- Sits at the front of a telescopic arm and holds a swinging finger's bearing and its servo.
- Datum: the finger spindle's axis, and the block's front face.
- The arm's outer face is 11 to one side of the axis. Two M4 x 16 countersunk screws come through its 6 mm plate, 9 back, 15 and 30 above the axis.
- The spindle runs in a pressed bush, 14 outside and 20 long, flush with the front. A shoulder 18 across bears behind it.
- The servo's case is 40 high and 20 wide, its middle 10 above the axis. Its lugs seat 40 back, with M3 screws at ±5 across and ±24.5 from the case's middle.
- Pull on the finger: 200 N at stall, forward, up to 100 off the axis.
- Keep within 15 outside the axis; the next tote is close.
- 1,000 a year.

Bearing and servo must share one axis, so I put both in one piece instead of two brackets that need lining up. Width is scarce beside the neighbouring tote. The block is 22 wide, only 2 more than the servo.

It is sawn from 6061 flat bar to 40 x 22 x 58. A slot 41 high is cut from the rear, 20 deep and right through the width, which lets the servo's case in. Two prongs of 8.5 remain, with blind M3 threads for its lugs.

In front stands a solid 20 mm wall. It carries the bush over its whole length, and its back face takes the spindle's shoulder, so the pull never reaches the servo. The 14 bore is reamed for the press fit. The two M4 threads run across the same wall, where the metal is thickest and the load comes in. Anodising finishes it.

CAD program (OpenSCAD, mm):

```openscad
// Left finger block, drawn in its place on the fork, with the origin on the floor under the fork's pivot: the front face lies at x = -374 and the spindle's axis at y = 236, z = 488.
// X points to the block's rear, Y away from the arm, Z up.

$fn = 96;
eps = 0.01;

PITCH = 0.5;  // M3, ISO 261 coarse
INNER_Y = [219, 225];
INNER_X = -374;
FINGER_Y = 236;
FINGER_Z = 488;
SERVO_X = -334;

FINGER_BUSH = [12, 14, 20];
SERVO_SLOT = 41;

z = FINGER_Z + 10;


// Tapped through holes.
module tap(d, length, past = 8) {
    translate([0, 0, -length - past])
        cylinder(d = d, h = length + past);
}


// Blind holes: the thread runs two pitches past the screw's tip, the drill three more.
module tap_blind(d, length, pitch) {
    core = d - pitch;
    thread = -length - 2 * pitch;
    rotate_extrude()
        polygon([
            [0, 0],
            [d / 2, 0],
            [d / 2, thread],
            [core / 2, thread],
            [core / 2, thread - 3 * pitch],
            [0, thread - 3 * pitch - 0.3 * core]
        ]);
}


module finger_block_screws() {
    for (dz = [15, 30])
        translate([INNER_X + 9, INNER_Y[0], FINGER_Z + dz])
            rotate([90, 0, 0])
                tap(4, 16, past = 12 + eps);
}


module servo_screws() {
    for (i = [1, -1], j = [1, -1])
        translate([SERVO_X + 2.5, FINGER_Y + i * 10 / 2, z + j * 49 / 2])
            rotate([0, 90, 0])
                tap_blind(3, 8, PITCH);
}


module left_finger_block() {
    difference() {
        translate([INNER_X, INNER_Y[1], z - 29])
            cube([SERVO_X - INNER_X, 2 * (FINGER_Y - INNER_Y[1]), 58]);

        translate([INNER_X + FINGER_BUSH[2], FINGER_Y - 20, z - SERVO_SLOT / 2])
            cube([SERVO_X - INNER_X - FINGER_BUSH[2] + eps, 40, SERVO_SLOT]);

        translate([INNER_X - eps, FINGER_Y, FINGER_Z])
            rotate([0, 90, 0])
                cylinder(d = FINGER_BUSH[1], h = SERVO_X - INNER_X + 2 * eps);

        finger_block_screws();
        servo_screws();
    }
}


left_finger_block();
```
